Large gear of a robot's waist drive, between a motor pinion and the input of a hollow reducer.
- Datum: the flange face of the reducer's input, z upward.
- Reducer input: spigot 62 × 4; six M6 threads on a 104 circle.
- Pinion: module 1.5, 25 teeth, 20° spur, 91.5 from the axis, toothed from z = −2.5 to 17.
- Bearing that steadies the gear: 70 bore, 10 wide, from z = 19.
- A fixed tube of 55 outside passes through the middle.
- Housing bore: 170 diameter or more, closed at z = 19 outside the bearing.
- Load: 9.5 Nm peak at the pinion, reversing; pinion up to 2950 rpm.
- Runs in grease. 300 a year.

The centre distance fixes the tooth count: 2 × 91.5 / 1.5 = 122 teeth in all, less the pinion's 25, leaves 97. The ratio is 3.88.

Peak torque is 9.5 × 3.88 = 37 Nm, a tooth force of 37 / 0.0728 = 510 N. Over a 16 mm face that is only 32 N/mm. Wear over constant reversing matters more than strength, so the gear is 16MnCr5: turned, hobbed, case-hardened and ground. Its teeth are 0.08 thinner than nominal, for backlash.

The 62 bore centres it on the input's spigot and clears the 55 tube. Six M6 heads sink 7 into the face and leave 9 of metal beneath. Above the teeth, a 75 mm shoulder 3 high sets the bearing at z = 19. The bearing's seat is 0.02 oversize for a press fit.

The corner where this hub leaves the gear's face has a 0.8 radius, because a sharp one could crack in the quench.

The part in CadQuery (millimetres):

```python
"""Centre gear. Heights count from the robot's foot: the brief's z = 0, the flange face of the reducer's input, is z = 224 here."""

import math
import cadquery as cq

LEAD_IN = 0.5
TIGHT = 0.02
CLEAR = {3: 3.4, 4: 4.5, 5: 5.5, 6: 6.6, 8: 9, 10: 11}
SPOT = {3: 6, 4: 8, 5: 10, 6: 11, 8: 15, 10: 18}


def polar(r, angle):
    return r * math.cos(math.radians(angle)), r * math.sin(math.radians(angle))


def ring(d, count, first=0.0):
    return tuple(polar(d / 2, first + 360 * k / count) for k in range(count))


CENTRE_BEARING = (70, 90, 10)
GEAR_MODULE = 1.5
CENTRE_TEETH = 97
GEAR_FROM = 224
GEAR_WIDE = 16
GEAR_ROOM_TOP = 243
BACKLASH, CENTRE_BORE, CENTRE_SCREWS = 0.08, 62, ring(104, 6)
HUB_ROOT = 0.8


def tooth_gaps(teeth, z0, z1):
    """The involute gaps of a 20 degree spur gear; a tooth points along +x."""
    pitch, angle = GEAR_MODULE * teeth / 2, math.radians(20)
    base, root, tip = pitch * math.cos(angle), pitch - 1.25 * GEAR_MODULE, pitch + 1.2 * GEAR_MODULE

    def flank(r, way):
        roll = math.acos(min(base / r, 1))
        half = math.pi / teeth / 2 + BACKLASH / 2 / pitch - math.tan(angle) + angle + math.tan(roll) - roll
        return polar(r, way * math.degrees(half))

    low = max(base, root + 0.3)
    gap = (
        cq.Workplane("XY", origin=(0, 0, z0))
        .moveTo(*flank(root, -1))
        .lineTo(*flank(low, -1))
        .threePointArc(flank(pitch, -1), flank(tip, -1))
        .lineTo(*flank(tip, 1))
        .threePointArc(flank(pitch, 1), flank(low, 1))
        .lineTo(*flank(root, 1))
        .close()
        .extrude(z1 - z0)
        .val()
    )
    return cq.Workplane("XY").newObject(
        [gap.rotate((0, 0, 0), (0, 0, 1), (k + 0.5) * 360 / teeth) for k in range(teeth)]
    )


# Gear disc
part = (
    cq.Workplane("XY", origin=(0, 0, GEAR_FROM))
    .circle(GEAR_MODULE * (CENTRE_TEETH + 2) / 2)
    .extrude(GEAR_WIDE)
    .faces(">Z").edges().chamfer(LEAD_IN)
)

# Hub, with a radius where it leaves the gear's face, against cracks in the quench
part = (
    part.faces(">Z").workplane()
    .circle((CENTRE_BEARING[0] + 5) / 2)
    .extrude(GEAR_ROOM_TOP - GEAR_FROM - GEAR_WIDE)
    .faces("|Z").faces(">Z[-2]").edges(cq.selectors.RadiusNthSelector(0)).fillet(HUB_ROOT)
    .faces(">Z").edges().chamfer(LEAD_IN)
)

# Bearing seat and bore
part = (
    part.faces(">Z").workplane()
    .circle((CENTRE_BEARING[0] + TIGHT) / 2)
    .extrude(CENTRE_BEARING[2])
    .faces(">Z").workplane()
    .hole(CENTRE_BORE)
    .faces("<Z or >Z").edges().chamfer(LEAD_IN)
)

part = part.cut(tooth_gaps(CENTRE_TEETH, GEAR_FROM, GEAR_FROM + GEAR_WIDE))

# Screws and their seats
result = (
    part.copyWorkplane(cq.Workplane("XY", origin=(0, 0, GEAR_FROM + GEAR_WIDE)))
    .pushPoints(CENTRE_SCREWS)
    .cboreHole(CLEAR[6], SPOT[6], 7)
)
```
